A pallet conveyor's gearmotor hangs on a cross plate in a vehicle frame. Design that plate. x counts from the vehicle's middle, z from the rail top.

- Output shaft: 30 mm, at x = -164, z = 100. The gearmotor is lowered in from above with its sprocket already on.
- Flange: four M10 threads at ±52 mm in x and ±28 mm in z from the shaft.
- The chain pulls toward x = 0, z = -15 with 8.3 kN at worst, 38 mm in front of the flange. 6.8 kN of this acts along x.
- Moving the gearmotor along x by 4 mm either way must tension the chain.
- Frame: side plates' inner faces at x = ±420; tubes to stand on, from x = ±320 outward, top at z = 15. A cover lies at z = 207.
- Cable looms pass at x = ±375, z = 150, in 30 mm holes.
- One per vehicle, 350 a year.

The plate closes the frame from side to side, 840 mm long, and stands on the tubes. It ends at z = 180, below the cover. It is laser-cut from 10 mm S355 and welded to the tubes and side plates.

Because the sprocket is already on the shaft, a closed hole won't do. A 40 mm slot runs out through the top edge, and the 30 mm shaft drops down it with 5 mm to spare on each side. Four slots of 19 x 11 mm take the M10 bolts and give the 4 mm of adjustment each way.

The chain tips the flange with 6.8 kN x 38 mm = 258 N m. Across bolts 104 mm apart that is 2.5 kN for each pair, and the chain's downward pull gives 3.2 kN across the 56 mm, little beside an M10 bolt's clamping force. Along the slots only friction holds the 6.8 kN. At a coefficient of 0.15 that takes 6.8 / 0.15 = 45 kN of clamping, or 11 kN from each bolt. An M10 of grade 8.8 tightened to 45 N m gives about twice this, so the bolts must be tightened to that torque each time the chain is set. A 220 x 90 mm opening lies on the other side of the middle, and two 30 mm holes pass the looms.

The part in build123d (millimetres):

```python
"""Gearbox plate, drawn flat: the program's y is the brief's z, the height above the rail top."""

import math
from functools import cache
from build123d import *

CLEAR = {3: 3.4, 4: 4.5, 5: 5.5, 6: 6.6, 8: 9, 10: 11, 12: 13.5, 14: 16}
CHAINS = {"08B": (12.7, 8.51, 7.75, 11.3, 17, 11.8), "10B": (15.875, 10.16, 9.65, 13.3, 19.6, 14.7), "12B": (19.05, 12.07, 11.68, 15.6, 22.7, 16.1),
          "16B": (25.4, 15.88, 17.02, 25.4, 36.1, 21)}
LOOM_HOLE = 30
SIDE_X = 420
FRAME_TOP = 15
WALL_T = 10
SHAFT_Z = -15
DOCK_LEADS = [(x, 150) for x in (-375, 375)]
GEARBOX_Z = 100
GEARBOX_BOLTS = [(x, y) for x in (-52, 52) for y in (-28, 28)]
GEARBOX_X = -math.sqrt((10.5 * CHAINS["12B"][0]) ** 2 - (GEARBOX_Z - SHAFT_Z) ** 2)
CUT = Mode.SUBTRACT


def holes(d, places, depth=50):
    """Holes that reach depth to either side of their places."""
    with Locations(*places):
        Cylinder(d / 2, 2 * depth, mode=CUT)


def outline(points, plane=Plane.XY):
    """A face from corners (u, v) or (u, v, radius)."""
    face = Face(Wire.make_polygon([p[:2] for p in points]))
    for u, v, radius in (p for p in points if len(p) == 3):
        face = face.fillet_2d(radius, [face.vertices().sort_by_distance((u, v, 0))[0]])
    return plane * (face if face.normal_at().Z > 0 else -face)


def slot(length, width, place, depth=50, mode=CUT):
    """A slot along the place's own x that reaches depth to either side."""
    reach, r = (length - width) / 2, width / 2
    rim = Wire([Edge.make_line((-reach, -r), (reach, -r)), Edge.make_three_point_arc((reach, -r), (reach + r, 0), (reach, r)),
                Edge.make_line((reach, r), (-reach, r)), Edge.make_three_point_arc((-reach, r), (-reach - r, 0), (-reach, -r))])
    add(place * Pos(0, 0, -depth) * Solid.extrude(Face(rim), (0, 0, 2 * depth)), mode=mode)


def corners(u0, u1, v0, v1):
    return [(u0, v0), (u1, v0), (u1, v1), (u0, v1)]


@cache
def make_gearbox_plate():
    with BuildPart() as plate:
        extrude(outline(corners(-SIDE_X, SIDE_X, FRAME_TOP, 180)), WALL_T)
        slot(200, 40, Pos(GEARBOX_X, GEARBOX_Z + 80) * Rot(0, 0, 90))
        for u, v in GEARBOX_BOLTS:
            slot(CLEAR[10] + 8, CLEAR[10], Pos(GEARBOX_X + u, GEARBOX_Z + v))
        slot(220, 90, Pos(150, GEARBOX_Z))
        holes(LOOM_HOLE, DOCK_LEADS)
    return plate.part


result = make_gearbox_plate()
```
